- An eye for slings on the outside of a 650 kg upright vacuum pump. Three stand near the top and three near the foot, 120° apart.
- It is fixed to a steel wall of 820 mm outside diameter.
- Load: two of the three upper eyes may carry the whole pump, so 3.2 kN each, straight up.
- The inlet flange above overhangs the wall by 50 mm, and the sling must pass outside it.
- At the upper eyes a 12.7 mm water tube runs round the wall and through the eye, within 2 mm of its middle. The next turn of tube is 67 mm below the eye's middle, centre to centre.
- Indoors, beside furnaces.
- 360 a year.

A plain U of 16 mm round bar makes an eye with no joint except at its two feet. It stands upright, one leg above the other, so the water tube passes between them. With the legs 84 mm apart on centres, the lower one clears the next turn of tube by about 11 mm.

The opening reaches 66 mm from the wall. That leaves 16 mm of it outside the flange's rim for the sling.

Strength picks the steel. Take 3,190 N at the end of the opening, shared by two legs bending as simple cantilevers: 3,190 / 2 × 66 / 402 = 262 MPa. The bow ties the legs together, so the true stress is lower. S355 has margin on this count, while S235 would already be past yield. The first loops still need a proof load.

The bend's 42 mm centre radius is 2.6 bar diameters, an easy bend.

CAD program (FreeCAD, mm):

```python
"""Lifting loop. The origin is on the wall, midway between the feet; z points out from the wall and y up the pump."""

import FreeCAD as App
import Part
from FreeCAD import Vector

LOOP_D = 16
LOOP_R = 42
LOOP_LEG = 32

# straight legs
leg_a = Part.makeCylinder(LOOP_D / 2, LOOP_LEG, Vector(0, LOOP_R, 0))
leg_b = Part.makeCylinder(LOOP_D / 2, LOOP_LEG, Vector(0, -LOOP_R, 0))

# half-round bow, turned about the X axis from one leg to the other
section = Part.Face(Part.Wire(Part.makeCircle(LOOP_D / 2, Vector(0, LOOP_R, LOOP_LEG), Vector(0, 0, 1))))
bow = section.revolve(Vector(0, 0, LOOP_LEG), Vector(1, 0, 0), 180)

result = bow.multiFuse([leg_a, leg_b]).removeSplitter()
Part.show(result)
```
